Drinks spilt in a delivery robot can run down its sinking door. This part catches them above a circuit board and leads them to a hose. Datum: the back face of the upright door plate, its centre line (x), and the height of two M4 threads in it at x ±46.

- The door's inner sheet is 260 mm wide and 3 mm thick, 13 to 16 mm behind the plate. Fully open, its lower edge stops 18 mm below the threads.
- The liquid comes through a slot 266 mm long, 12 to 19 mm behind the plate.
- The board's top edge is 50 mm below the threads, within x ±42.
- Screw tips stand 1.5 mm out of the plate at x ±62, and a tied 3 mm cable runs down it at x −30.
- The hose has an 8 mm bore, and a clip holds it on. It starts 32 mm below the threads at x −128, 13.5 mm behind the plate.
- 1,000 a year.

The part is a trough longer than the slot, with an outlet at one end. Moulded in ABS it comes out in one piece, with no joint to leak over the board.

The rim measures 278 x 27 mm and lies 6 mm below the threads; the walls are 2.5 mm. The floor falls 1.2 degrees toward the hose, 5.8 mm over the length. The open door's sheet dips 12 mm into the trough and still clears the floor by 3.8 mm at its high end.

A spout, 8 mm at its tip and slightly thicker above, plugs 15 mm into the hose. Two ears rise above the rim for the screws, so no screw hole pierces the wet part.

Three notches in the wall against the plate, 14 mm wide and 6 mm deep, pass the screw tips and the tied cable. Inside corners are rounded, which also makes wiping easier.

CAD program (CadQuery, mm):

```python
"""Gutter. The plate's back face lies at y = -116.96, with the trough on its +y side, and the two M4 threads at z = 390."""

from math import radians, tan
import cadquery as cq

BOTH = (-1, 1)
CLEAR = {3: 3.4, 4: 4.5, 5: 5.5, 6: 6.6}
DRAFT = tan(radians(1))
PANEL_T = 2.5
THICK = 3.04
DRIVE_FACE = -120
DRIVE_BACK = DRIVE_FACE + THICK
GUIDE_X = 62
GUTTER, GUTTER_TOP, GUTTER_FLOOR, GUTTER_FALL = (278, 27), 384, 363, 1.2  # under the slot and the open door's inner sheet
GUTTER_NOTCH, GUTTER_CORNER = (14, 12), PANEL_T / 2
GUTTER_Y, GUTTER_SCREWS = DRIVE_BACK + GUTTER[1] / 2, [(sx * 46, GUTTER_TOP + 6) for sx in BOTH]
DRAIN = (-128, GUTTER_Y)
HOSE_BORE = 8
HOSE_TOP = 358
SPOUT_L = 15
CARRIER_Z = 562.5
TARGET = (-30, CARRIER_Z - 15.5)


def turned(points):
    """A solid of revolution about the drain's axis from (radius, z) corners."""
    return cq.Workplane("XZ", origin=(*DRAIN, 0)).polyline(points).close().revolve(360, (0, 0, 0), (0, 1, 0))


def gutter_body(inset):
    """The trough, falling toward its spout. Its wall against the plate is notched for the screw tips and the tied cable."""
    corner = GUTTER_CORNER + PANEL_T - inset
    sections = []
    for down in (0, 28):
        less = inset + down * DRAFT
        rim = corner + (40 - down) * DRAFT
        section = (
            cq.Sketch()
            .push([(0, GUTTER_Y)])
            .rect(*[v - 2 * less for v in GUTTER])
            .reset()
            .push([(x, DRIVE_BACK) for x in (-GUIDE_X, TARGET[0], GUIDE_X)])
            .rect(*[v + 2 * less for v in GUTTER_NOTCH], mode="s")
            .reset()
            .vertices(">>Y[1]")
            .fillet(GUTTER_CORNER + less)
            .reset()
            .vertices("<Y")
            .fillet(rim)
            .reset()
            .vertices(">Y")
            .fillet(rim)
            .reset()
        )
        sections.append(section.moved(cq.Location((0, 0, -down))))
    fall = tan(radians(GUTTER_FALL))
    floor = cq.Plane((0, 0, GUTTER_FLOOR + inset), (1, 0, fall), (-fall, 0, 1))
    below = cq.Workplane(floor).rect(400, 400).extrude(-30)
    return (
        cq.Workplane("XY", origin=(0, 0, GUTTER_TOP))
        .placeSketch(*sections)
        .loft(ruled=True)
        .cut(below)
        .faces("<Z")
        .edges()
        .fillet(corner)
    )


def gutter_ear(x):
    sections = []
    for step in (0, 12):
        grow = -0.55 * DRAFT * step
        section = (
            cq.Sketch()
            .rect(11 + 2 * grow, PANEL_T - 0.04 + 2 * grow)
            .vertices()
            .fillet(0.5 + grow)
            .reset()
        )
        sections.append(section.moved(cq.Location((0, 0, step))))
    return cq.Workplane("XY", origin=(x, DRIVE_BACK + PANEL_T / 2, GUTTER_TOP)).placeSketch(*sections).loft()


def gutter():
    """It catches what comes through the slot, roofs the circuit board, and drains through a hose."""
    tip, r = HOSE_TOP - SPOUT_L, HOSE_BORE / 2
    skin = gutter_body(0)
    for x, _ in GUTTER_SCREWS:
        skin = skin.union(gutter_ear(x))
    skin = skin.union(turned([(0, tip), (r, tip), (r + 0.4, GUTTER_FLOOR), (0, GUTTER_FLOOR)]))
    room = gutter_body(PANEL_T).union(
        turned([(0, tip - 1), (r - 1.4, tip - 1), (r - 1.1, GUTTER_FLOOR + 2), (0, GUTTER_FLOOR + 2)])
    )
    holes = (
        cq.Workplane("XZ", origin=(0, DRIVE_BACK, 0))
        .pushPoints(GUTTER_SCREWS)
        .circle(CLEAR[4] / 2)
        .extrude(5, both=True)
    )
    return skin.cut(room).cut(holes)


result = gutter()
```
